An FPV camera hangs between two upright posts at a drone's nose, one of these pieces on each side. The pilot sets its tilt by hand and expects it to stay.

Origin on the post's axis at the height of the camera's pivot, x away from the camera, y aft, millimetres.
- The post is 5 across and upright, with room above and below.
- The camera's flat side lies at x = −3.7. Its pivot is an M2 thread, 4 deep, at y = 11.8.
- An M2 × 6 button screw with a 3.5 head goes in from outside.
- The camera weighs 8 g and is 21 high. A 50 N blow straight back on the lens is shared by both sides.
- The same piece must serve left and right. 4,000 a year.

Friction has to hold the tilt, so the piece itself is the friction pad: TPU, Shore 95A, squeezed between the screw's head and the camera.

The cheek is 3 mm thick, 10 mm high and rounded about the pivot. Tightened until the head sinks 0.2 mm, it leaves 6 − 2.8 = 3.2 mm of screw in the 4 mm thread. I estimate 0.13 N m for the pair, to be tested; the camera's own weight needs under 0.001 N m.

A 7.8 mm sleeve, bored 4.8 mm, grips the post. It is cut flat in line with the cheek's inner face, so nothing touches the camera before the cheek does. A straight blow puts 25 N on each cheek: 25 / (7.8 × 3) = 1.1 MPa beside the hole.

The shape is the same above and below mid height, so the right one is the left one turned over. The mould parts there, and a side pin forms the screw's hole.

CAD program (CadQuery, mm):

```python
"""Camera clip. About its post, at the pivot's height: a sleeve and a cheek for the camera. The right one is the left one turned over."""

import math

import cadquery as cq

LEAD = 0.3  # lead-in chamfers
GRIP = 0.1  # a side, by which TPU is tight on what it holds
DRAFT = 0.6
NOSE_POST = (13.7, -74.8)
POST_D = 5
M2_CLEAR = 2.2
SLEEVE_D, SLEEVE_BORE = 7.8, POST_D - 2 * GRIP
CAMERA = (20, 21)
PIVOT_Y = -63
CLIP_H, CLIP_T = 10, 3


def rims(part, diameter):
    """The circular edges of that diameter."""
    return part.edges("%CIRCLE").filter(lambda edge: abs(2 * edge.radius() - diameter) < 1e-3)


def sleeve_y(x):
    """The sleeve's half width at x."""
    return math.sqrt((SLEEVE_D / 2) ** 2 - x**2)


cheek, reach = CAMERA[0] / 2 - NOSE_POST[0], PIVOT_Y - NOSE_POST[1]
inner = cheek + CLIP_T

half = (
    cq.Workplane("XY")
    .moveTo(cheek, -sleeve_y(cheek))
    .threePointArc((SLEEVE_D / 2, 0), (inner, sleeve_y(inner)))
    .lineTo(inner, reach + CLIP_H)
    .lineTo(cheek, reach + CLIP_H)
    .close()
    .extrude(CLIP_H / 2, taper=DRAFT)
)
side = (
    cq.Workplane("YZ")
    .moveTo(-reach, -CLIP_H / 2)
    .lineTo(reach, -CLIP_H / 2)
    .threePointArc((reach + CLIP_H / 2, 0), (reach, CLIP_H / 2))
    .lineTo(-reach, CLIP_H / 2)
    .close()
    .extrude(SLEEVE_D, both=True)
)
bore = cq.Workplane("XY").circle(SLEEVE_BORE / 2).extrude(CLIP_H, both=True)
pivot = cq.Workplane("YZ").center(reach, 0).circle(M2_CLEAR / 2).extrude(SLEEVE_D, both=True)

clip = half.mirror("XY", union=True).intersect(side).cut(bore)
clip = rims(clip, SLEEVE_BORE).chamfer(LEAD)
clip = clip.cut(pivot)

result = clip
```
